- Holds two AA cells (IEC R6) side by side, in series, on top of a small robot car. Pupils change them by hand.
- Cells: 13.7 to 14.5 mm across, up to 50.5 mm long. The plus pip is up to 5.5 mm across and at least 1 mm high.
- A reversed cell must not touch the plus contact.
- Contacts: three brass eyelets with a 3 mm barrel, 4.8 mm inner flange 0.3 mm thick, and 5.4 mm of spread petals outside. Each clamps 1.7 mm in all.
- Two conical springs of 0.6 mm wire, 10.6 mm across, press with about 5 N. Each has an eye under an eyelet. One links the two bays, 15.7 mm apart, across the end.
- Mounting: 50 x 24 mm foam tape on a flat board, between wheel slots 70 mm apart; leads leave at one end.
- 50,000 a year.

Clips, contact seats and polarity guards all fit into one ABS injection moulding, 58 mm long and 14 mm high, which leaves room for the leads between the wheel slots.

- **Grip:** four side clips curl over the cells and leave a mouth of 13.6 mm, just under the thinnest cell. Openings in the floor let the mould form their undersides without slides.
- **End walls:** 1.7 mm thick to take the springs' 5 N. Outside recesses, 0.6 mm deep, sink the petals and leave 1.1 mm of wall; with the 0.6 mm spring eye this makes the eyelet's 1.7 mm. The plus lead's eyelet has no spring under it, so a 0.6 mm pad fills in.
- **Polarity:** shoulders beside each plus contact stand 0.5 mm proud. A 1 mm pip reaches past them, but a reversed cell's flat end stops on them.
- **Ramp:** above each plus contact a slope leads the pip down onto it.
- **Divider:** cut back at one end, so that the linking spring's wire can cross.

CAD program (build123d, mm):

```python
"""Cell holder."""

from functools import cache
from math import cos, radians, sin, tan
from build123d import *

RIGHT, LEFT = -1, 1
SIDES = {RIGHT: "right", LEFT: "left"}
DRAFT, FINE_DRAFT, SHUT_OFF = 1, 0.6, 3
LEAD_IN = 0.3
ROUTER_R = 0.5
HOLDER_L = 58
HOLDER_W = 32.6
HOLDER_H = 14
HOLDER_CORNER = 3.5
HOLDER_WALL, END_WALL, RAIL_H, CRADLE_R = 1, 1.7, 5.5, 3.5
END_RIM, END_EDGE, SIDE_H, NOTCH_H, NOTCH_R = 0.3, 0.5, 4.7, 5, 0.8
CELL_R, DIVIDER_T = 7.3, 1.1
BAY_Y, CELL_Z = CELL_R + DIVIDER_T / 2, CELL_R + HOLDER_WALL
CLIP_FROM, CLIP_TO, CLIP_CORNER, CLIP_LEAN = 9, 24.5, 2.5, 2
CLIP_Z, CLIP_R, CLIP_WRAP = 9.4, 5, 38  # the curl leaves a mouth of 13.6, under the thinnest cell's 13.7; the thickest pushes it aside by 0.9, with 7 N
DIVIDER_H, DIVIDER_LOW, DIVIDER_HIGH = 13.4, 11.3, 22.5
RECESS_D, RECESS_DEPTH, DIMPLE_D = 9.4, 0.6, 1.4
END_SLOT_W, END_SLOT_H, END_SLOT_Z = 1.8, 7.4, 5.6
MOUNT_HOLE_D = 3.2
FLOOR_WINDOW, FLOOR_WINDOW_X = (3, 7), -22.5
BRIDGE_SLIT_W, BRIDGE_SLIT_Z = 1.9, 10.8  # wide enough for the bridge to come down past the ramp
WALL_X = HOLDER_L / 2 - END_WALL  # the end walls' inner face, at the cells' axis
EYELET_D = 3
EYELET_PLAY = 0.2
EYELET_FLANGE_T = 0.3
SPRING_WIRE = 0.6
PLUS_X = WALL_X - SPRING_WIRE - EYELET_FLANGE_T  # the plus contacts' face
PIP_ROOM = 2.9  # round the R6 pip, 5.5 across at most; above it a ramp of 19 degrees leads the pip onto the contact
KEY_PROUD, KEY_W, KEY_H, KEY_TOP = 0.5, 1.2, 6, 10.2  # shoulders that a pip of 1 reaches past, and a reversed cell stops on
RAMP_WINDOW = 1.6


def pair(x, y):
    """A place on the right side, and its twin on the left."""
    return [(side * x, y) for side in SIDES]


def polar(r, angle):
    return r * cos(radians(angle)), r * sin(radians(angle))


def lean(height, angle=FINE_DRAFT):
    return height * tan(radians(angle))


def outline(plane, *corners):
    with BuildSketch(plane) as sketch:
        with BuildLine():
            Polyline(*corners, close=True)
        make_face()
    return sketch.sketch


def both(x, y):
    return (x, y), (x, -y)


def holder_side(z):
    return HOLDER_W / 2 - lean(z)


def holder_wall(z):
    return WALL_X + lean(z - CELL_Z)


def clip_sides(rounded):
    """The four clips seen from the front; rounded, they have their corners and the low walls that join them to the ends."""
    top = on_clip(HOLDER_WALL, CLIP_WRAP)[1] + LEAD_IN
    slant = lean(top, CLIP_LEAN)
    with BuildSketch(Plane.XZ) as sides:
        Polygon((CLIP_FROM, 0), (CLIP_TO, 0), (CLIP_TO - slant, top), (CLIP_FROM + slant, top), align=None)
        if rounded:
            with Locations((CLIP_TO - 1, 0)):
                Rectangle(WALL_X - CLIP_TO + 1 + LEAD_IN, NOTCH_H, align=Align.MIN)
            fillet(sides.vertices().sort_by_distance((CLIP_FROM, top, 0))[0], CLIP_CORNER)
            fillet([sides.vertices().sort_by_distance((CLIP_TO, z, 0))[0] for z in (top, NOTCH_H)], NOTCH_R)
        mirror(about=Plane.YZ)
    return sides.sketch


def on_clip(depth, angle):
    """A point of the curl, at this depth under its inner face."""
    y, z = polar(CLIP_R + depth, angle)
    return BAY_Y + CELL_R - CLIP_R + y, CLIP_Z + z


def clips():
    """The side walls, where they rise and curl over the cells."""
    wall = holder_side(CLIP_Z) - BAY_Y - CELL_R
    with BuildPart() as solid:
        with BuildSketch(Plane.YZ):
            with BuildLine():
                Polyline(on_clip(0, 0), (BAY_Y + CELL_R, SIDE_H), (holder_side(SIDE_H), SIDE_H), on_clip(wall, 0))
                ThreePointArc(*[on_clip(wall, a) for a in (0, CLIP_WRAP / 2, CLIP_WRAP)])
                Line(on_clip(wall, CLIP_WRAP), on_clip(0, CLIP_WRAP))
                ThreePointArc(*[on_clip(0, a) for a in (CLIP_WRAP, CLIP_WRAP / 2, 0)])
            make_face()
            mirror(about=Plane.YZ)
        extrude(amount=HOLDER_L / 2, both=True)
        extrude(clip_sides(True), HOLDER_W, both=True, mode=Mode.INTERSECT)
    return solid.part


@cache
def clip_windows():
    """The openings in the floor, through which the mould forms the clips' undersides."""
    lip = on_clip(0, CLIP_WRAP)
    with BuildPart() as solid:
        with BuildSketch(Plane.YZ):
            with BuildLine():
                Polyline(lip, (lip[0] - lean(lip[1], 2 * SHUT_OFF), 0), (BAY_Y + CELL_R + lean(CLIP_Z), 0), on_clip(0, 0))
                ThreePointArc(*[on_clip(0, a) for a in (0, CLIP_WRAP / 2, CLIP_WRAP)])
            make_face()
            mirror(about=Plane.YZ)
        extrude(amount=HOLDER_L / 2, both=True)
        extrude(clip_sides(False), HOLDER_W, both=True, mode=Mode.INTERSECT)
    return solid.part


PLUS_SEATS = {LEFT: WALL_X - SPRING_WIRE, RIGHT: WALL_X}  # at the right end the bridge's eye lies under the eyelet; at the left a pad does


def at_plus_contact(end, half, *corners):
    """A profile of (distance from the holder's middle, height), drawn half to each side of that end's plus contact, with draft."""
    crest, y = CELL_Z + PIP_ROOM, -end * BAY_Y
    low, high = half + lean(crest, DRAFT), half + lean(crest - HOLDER_H, DRAFT)
    with BuildPart() as solid:
        extrude(outline(Plane.XZ, *[(end * x, z) for x, z in corners]), HOLDER_W, both=True)
        sides = outline(Plane.YZ, (y - low, 0), (y + low, 0), (y + high, HOLDER_H), (y - high, HOLDER_H))
        extrude(sides, HOLDER_L, both=True, mode=Mode.INTERSECT)
    return solid.part


def plus_guides(end):
    """The ramp above a plus contact, and the polarity shoulders beside it."""
    inside, key = WALL_X + LEAD_IN, PLUS_X - KEY_PROUD
    ramp = (PLUS_X, 0), (PLUS_X, CELL_Z + PIP_ROOM), (holder_wall(HOLDER_H), HOLDER_H), (inside, HOLDER_H), (inside, 0)
    shoulders = (key - lean(KEY_H), 0), (key, KEY_H), (holder_wall(KEY_TOP), KEY_TOP), (inside, KEY_TOP), (inside, 0)
    return [at_plus_contact(end, PIP_ROOM, *ramp), at_plus_contact(end, PIP_ROOM + KEY_W, *shoulders)]


@cache
def ramp_window(end):
    """The opening in the floor, through which the mould forms the ramp's underside and the eyelet's seat."""
    seat, crest = PLUS_SEATS[end], CELL_Z + PIP_ROOM
    return at_plus_contact(end, PIP_ROOM, (seat + lean(CELL_Z), 0), (seat - lean(PIP_ROOM), crest),
                           (seat - RAMP_WINDOW, crest), (seat - RAMP_WINDOW - lean(crest, SHUT_OFF), 0))


EYELETS = ((RIGHT, 1), (LEFT, 1), (LEFT, -1))  # end and bay: the bridge, the minus pole, the plus pole


@cache
def end_recesses(end):
    """The round recesses, slot and contact holes in one end wall."""
    face = Plane((end * HOLDER_L / 2, 0, 0), x_dir=(0, end, 0), z_dir=(end, 0, 0))
    with BuildPart() as solid:
        with BuildSketch(face):
            with Locations(*pair(BAY_Y, CELL_Z)):
                Circle(RECESS_D / 2)
            with Locations((0, END_SLOT_Z)):
                Rectangle(END_SLOT_W, END_SLOT_H)
        extrude(amount=-RECESS_DEPTH)
        for bay in (1, -1):
            with BuildSketch(face):
                with Locations((end * bay * BAY_Y, CELL_Z)):
                    Circle((EYELET_D + EYELET_PLAY if (end, bay) in EYELETS else DIMPLE_D) / 2)
            extrude(amount=-END_WALL - SPRING_WIRE - LEAD_IN)
    return solid.part


top = HOLDER_H + 1
with BuildPart() as room:
    with BuildSketch(Plane.YZ) as bays:
        low, high = CELL_R - lean(CELL_R), CELL_R + lean(top - CELL_Z)
        Polygon((BAY_Y - low, HOLDER_WALL), (BAY_Y + low, HOLDER_WALL), (BAY_Y + high, top), (BAY_Y - high, top), align=None)
        fillet(bays.vertices().group_by(Axis.Y)[0], CRADLE_R)
        Polygon((BAY_Y, SIDE_H), (holder_side(SIDE_H), SIDE_H), (holder_side(0), 0), (HOLDER_W, 0), (HOLDER_W, top), (BAY_Y, top), align=None)
        mirror(about=Plane.YZ)
    extrude(amount=HOLDER_L / 2, both=True)
    divider = [(HOLDER_L / 2, top), (HOLDER_L / 2, DIVIDER_H), (DIVIDER_HIGH, DIVIDER_H), (DIVIDER_LOW, RAIL_H)]
    extrude(outline(Plane.XZ, *divider, *[(-x, z) for x, z in divider[::-1]]), BAY_Y, both=True)
    slit = outline(Plane.XZ, (-HOLDER_L / 2, BRIDGE_SLIT_Z), (BRIDGE_SLIT_W - WALL_X, BRIDGE_SLIT_Z),
                   (BRIDGE_SLIT_W - WALL_X + LEAD_IN, top), (-HOLDER_L / 2, top))
    extrude(slit, BAY_Y, both=True)
    between_walls = outline(Plane.XZ, (-holder_wall(0), 0), (holder_wall(0), 0), (holder_wall(top), top), (-holder_wall(top), top))
    extrude(between_walls, HOLDER_W, both=True, mode=Mode.INTERSECT)
with BuildPart() as holder:
    with BuildSketch(Plane.YZ) as end:
        low, high = holder_side(0) + END_RIM, holder_side(HOLDER_H) + END_RIM
        Polygon((-low, 0), (low, 0), (high, HOLDER_H), (-high, HOLDER_H), align=None)
        fillet(end.vertices().group_by(Axis.Y)[-1], HOLDER_CORNER)
    extrude(amount=HOLDER_L / 2, both=True)
    fillet([edge for face in holder.faces().filter_by(Axis.X) for edge in face.edges().sort_by(Axis.Z)[1:]], END_EDGE)
    add(room.part, mode=Mode.SUBTRACT)
    add(clips())
    add(clip_windows(), mode=Mode.SUBTRACT)
    for side in SIDES:
        add(plus_guides(side))
        add(ramp_window(side), mode=Mode.SUBTRACT)
    with BuildSketch():
        with Locations(*both(0, BAY_Y)):
            Circle(MOUNT_HOLE_D / 2)
        with Locations(*both(FLOOR_WINDOW_X, BAY_Y)):
            RectangleRounded(*FLOOR_WINDOW, ROUTER_R)
    extrude(amount=2 * HOLDER_WALL, mode=Mode.SUBTRACT)
    add([end_recesses(side) for side in SIDES], mode=Mode.SUBTRACT)

result = holder.part
```
